In a small robot joint, a plate parts the gear's grease from the motor and holds the motor shaft's front bearing. The gear pushes the shaft both ways with about 40 N, and this bearing alone takes it.

Measure from the flat face of the gear's brim, positive toward the motor.
- The brim has a 48 mm bore, which the plate centres on. Below −2 mm only a 34 mm bore is free.
- The motor's carrier has a 53 mm H6 seat from 0 to 3 mm, which ends on a shoulder with a 50 mm bore. Gear and motor must share one axis.
- Bearing: 20 × 27 × 4 mm, from −1 to 3 mm, its width up to 0.12 mm under size. A flat 44 mm disc with four M2 screws on a 36 mm circle clamps its outer ring.
- Shaft seal: 20 × 26 × 3 mm, from −6 to −3 mm.
- A snap ring on the shaft, 22.7 mm across, turns between seal and bearing, from −2.2 to −1 mm.
- An O-ring, 50 × 1 mm, lies on the brim's face.

We build 6,000 a year.

The plate ties gear, motor and shaft to one axis, so it is a turned part in 6061-T6, with its fits held closely. The pilot in the brim is 47.99 mm and the rim 53.04 mm, both js6. The rim is therefore always pressed into the carrier, by 0.01 to 0.05 mm.

The bearing's seat ends on a 1.5 mm wide lip, which takes thrust one way; the clamping disc takes it the other. The face under the disc is turned 0.16 mm lower than the bearing's top, so the disc presses on the ring first. With the narrowest ring, 0.04 mm of nip remains at the seat's nominal depth of 3.84 mm. An ordinary ±0.1 mm on that depth could leave the ring loose, so the drawing must hold it to 3.84 mm +0/−0.05 mm.

The shaft seal sits in a 32 mm nose that reaches into the gear's 34 mm bore, with 1 mm of clearance a side. A step 0.8 mm high at the outer edge squeezes the 1 mm O-ring by a fifth.

The four M2 threads run through, as the plate is only 4.3 mm thick there; thread locker has to seal them.

The part in build123d (millimetres):

```python
"""Wrist bearing plate. Z runs toward the motor, and the face of the gear's brim is at z = 25.5."""

import math
from types import SimpleNamespace
from build123d import *

PRESS = 0.04
GEAR_PLAY = 0.01
LEAD_IN = 0.4
PITCH = {2: 0.4, 2.5: 0.45, 3: 0.5, 4: 0.7, 6: 1, 8: 1.25, 10: 1.5, 12: 1, 17: 1, 20: 1.5}  # from M12 up they are fine threads
HEAD = {2: (3.8, 1.5), 2.5: (4.5, 2), 3: (5.5, 2.5), 4: (7, 3), 6: (10, 5), 8: (13, 6)}  # ISO 4762: head, key
BOLTS, BOLT_START = 8, 22.5
CAP_RING_T = 2.5
COVER_T = 2
GASKET_GAP = 1.35
SPOT_DEPTH = 0.5
RIM_DOWEL = 3
RIM_SLOT = 5
STATIC_GROOVE = 1.3
STATIC_GLAND = 0.8
RETAINER_NIP = 0.16
RETAINER_SCREW = (2, 5)
RING_H = 3
RING_GAP = 0.5
BOARD_T = 1.6
READER_H = 9.5
TUBE_BEARING_W = 4
STACK_PILOT = 2.5
UNDER_BOARD = 3.5  # room for socket pins of 2 mm and the parts on the board's back


def thread_depth(d, engaged):
    """How deep a blind hole is drilled for a screw that goes in so far."""
    return engaged + 3.5 * PITCH[d]


def joint_size(**sizes):
    """A joint's sizes, with the heights that follow from stacking its parts."""
    s = SimpleNamespace(**sizes)
    s.r, s.gear_r, s.carrier_r = s.d / 2, s.gear_d / 2, s.stator_d / 2 + 3
    s.neck_r, s.plug_r = s.r - 0.2, s.gear_r - s.rim_wall
    s.seal_bore_r = s.plug_r - s.seal_step
    s.rim_dowel_z, s.brim_pilot_r = s.rim_h - RIM_SLOT + RIM_DOWEL / 2 + 0.5, s.race_r + 2
    s.spline_top = s.spline_z + s.spline_h
    s.brim_z = s.spline_top + s.roller_w + 1
    s.spigot_z, s.carrier_z = s.brim_z - 2, s.brim_z + s.brim_t
    s.web_z = s.carrier_z + s.carrier_t
    s.web_top = s.web_z + s.web_t
    s.floor_z, s.land_r = s.web_top + SPOT_DEPTH, s.gear_r + s.gland
    s.spline_screw_z = s.bolt + 0.2 - s.recess
    s.spline_thread_top = s.spline_screw_z + thread_depth(s.bolt, s.spline_screw)
    s.plate_r = s.stator_d / 2 + 1.5
    s.plate_top = s.carrier_z + 3
    s.front_bearing_z = s.plate_top - s.bearing_w
    s.snap_z = s.front_bearing_z - s.snap_ring[0]
    s.nose_z = s.snap_z - 0.8 - s.seal_w
    s.retainer_bolt_r, s.retainer_r = s.bearing_d / 2 + 4.5, s.bearing_d / 2 + 8.5
    s.drive_screw_z, s.drive_screw_bore = s.web_z - s.drive_screw[0] - 0.3, round(HEAD[s.drive_screw[0]][0] + 0.4, 1)
    s.stator_z = s.plate_top + 2.5
    s.stator_top = s.stator_z + s.stator_h
    s.rear_bearing_z = s.stator_top + 1.5
    s.spring_top = s.rear_bearing_z + s.bearing_w + 1
    s.brake_z = s.spring_top + STACK_PILOT
    s.brake_pilot_r = s.bearing_d / 2 - 1.5
    s.reader_z = s.brake_z + s.brake_h
    s.reader_top = s.reader_z + READER_H
    s.motor_ring_z = s.reader_z + RING_GAP
    s.output_ring_z = s.motor_ring_z + RING_H + RING_GAP
    s.roof_z = s.output_ring_z + RING_H + RING_GAP
    s.tube_top = s.roof_z + TUBE_BEARING_W
    s.reader_boss_r = s.tube_bearing_d / 2 + 1.5
    s.board_z = s.reader_top + UNDER_BOARD
    s.board_top = s.board_z + BOARD_T
    s.cable_plate_z = s.board_top + s.upper_post
    s.housing_top = s.length - CAP_RING_T
    s.cover_z = s.housing_top - COVER_T
    s.cam_d, s.ring_seat_d, s.shaft_bore = s.shaft_d - 2, s.shaft_d - 3, s.shaft_d - 6
    s.output_ring_r, s.motor_ring_r, s.reader_r = s.ring_seat_d / 2 + 1, s.ring_seat_d / 2 + 4.5, s.ring_seat_d / 2 + 6.3
    s.cam_seat_r, s.cam_top, s.key_l, s.key_z = s.cam_d / 2 + 0.25, s.spline_top + 3, s.spline_h, s.spline_z + s.spline_h / 2 + 2
    s.gasket_z, s.pilot_seal_z = s.cover_z - GASKET_GAP, STATIC_GROOVE + 0.1 - s.recess
    s.tube_d, s.tube_seat_d = s.shaft_bore - 1, s.shaft_bore - 2
    s.lead_r = s.stator_d / 2 - 1.2 - s.lead_hole / 2
    return s


WRIST = joint_size(
    name="Wrist", d=78, length=100, neck_z=53, neck_x=49, blend=6, cap_ring_r=31.7, cap_bolt_r=35.2, cap_screw=(2, 10),
    gear=14, gear_d=70, spline_d=50, teeth_d=35.6, brim_bore=48, race_r=27.3,
    spline_z=2, spline_h=6, roller_w=14, brim_t=2.5, spline_bolt_r=22, spline_bolts=8, web_bolt_r=32, web_bolts=(8, 22.5), web_dowel=180,
    recess=4, rim_h=8.6, rim_wall=2.5, seal_step=0, rim_screw_z=4.9, face_screw=(2.5, 8), hub_z=-8, bolt=3, spline_screw=16, web_screw=20, drive_screw=(2, 8), dowels=(6, 14),
    bore_r=35, bore_draft=1, cap_boss_r=3, cover_boss=4.2, gate_flat=0.6, gate_angle=0, carrier_t=4, web_t=5, gland=2.2, spline_seal=37, brim_seal=56,
    cable_bore=10, journal_d=12, tube_bearing="6701", tube_bearing_d=18,
    shaft_d=20, rotor_seat_d=23, bearing="6704", bearing_d=27, bearing_w=4, seal_w=3, seal_wall=3, snap_ring=(1.2, 1.75), waves=3, preload=13,
    stator_d=50, stator_bore=31, stator_h=16, lead_hole=4, brake_d=39, brake_h=12, brake_bolt_r=17, brake_screw=(2, 20),
    post=2.5, post_af=4, post_r=22.5, upper_post=6, board_r=31.5, board_hole=12, notch=5, notches=(90, 120, 236), eye_r=30.5, grommet=(2.7, 5, 7), nano_fits=[((18.8, -10.2), 180), ((-3.6, -20.2), 0)],
    motor="48 V 0.3 Nm 2.5 A rms, peak 0.9 Nm, back-EMF crest 10.3 mV/rpm", brake="24 V 0.32 Nm 5 W, closes in 20 ms", gear_torques=(10, 14, 36), rated=14, peak=28,
    grams=dict(spline=42, flexspline=48, cam=36, inner=110, outer=157, stator=105, rotor=35, brake=75, disc=12, reader=12, ring=5),
)


def polar(r, angle):
    return r * math.cos(math.radians(angle)), r * math.sin(math.radians(angle))


def spots(r, angles):
    return [polar(r, angle) for angle in angles]


def circle_of(r, count=BOLTS, start=BOLT_START):
    return spots(r, [start + k * 360 / count for k in range(count)])


def chamfered(outline):
    """The corners (r, z) of a closed outline; a third number breaks that corner."""
    corners = []
    for before, corner, after in zip([outline[-1], *outline], outline, [*outline[1:], outline[0]]):
        if len(corner) == 2:
            corners.append(corner)
            continue
        for other in (before, after):
            share = corner[2] / math.dist(corner[:2], other[:2])
            corners.append((corner[0] + (other[0] - corner[0]) * share, corner[1] + (other[1] - corner[1]) * share))
    return corners


def turned(outline, mode=Mode.ADD):
    with BuildSketch(Plane.XZ) as section:
        Polygon(*chamfered(outline), align=None)
    revolve(section.sketch, Axis.Z, mode=mode)


def holes(centres, d, bottom, top, plane=Plane.XY):
    with BuildSketch(plane.offset(bottom)) as pattern:
        with Locations(*centres):
            Circle(d / 2)
    extrude(pattern.sketch, amount=top - bottom, mode=Mode.SUBTRACT)


def bearing_plate_outline(s):
    seal, lip, seat, nose = s.shaft_d / 2 + s.seal_wall, s.shaft_d / 2 + s.seal_wall - 1, s.bearing_d / 2, s.bearing_d / 2 + 2.5
    pilot, outer, face = (s.brim_bore - GEAR_PLAY) / 2, s.plate_r + PRESS / 2, s.plate_top - RETAINER_NIP
    rebate = [(s.stator_d / 2, s.carrier_z), (s.stator_d / 2, s.carrier_z + STATIC_GLAND), (outer, s.carrier_z + STATIC_GLAND)]  # for the O-ring on the flexspline's brim
    return [(seal, s.nose_z, LEAD_IN), (nose, s.nose_z, LEAD_IN), (nose, s.carrier_z - 1.5), (pilot, s.carrier_z - 1.5, LEAD_IN), (pilot, s.carrier_z), *rebate,
            (outer, s.plate_top, LEAD_IN), (s.retainer_r + 1.5, s.plate_top), (s.retainer_r + 0.5, face), (seat, face, LEAD_IN),
            (seat, s.front_bearing_z), (lip, s.front_bearing_z), (lip, s.nose_z + s.seal_w), (seal, s.nose_z + s.seal_w)]


def retainer_spots(s):
    return circle_of(s.retainer_bolt_r, 4, 45)


s = WRIST

with BuildPart() as piece:
    turned(bearing_plate_outline(s))
    holes(retainer_spots(s), RETAINER_SCREW[0], s.nose_z, s.plate_top)

result = piece.part
```
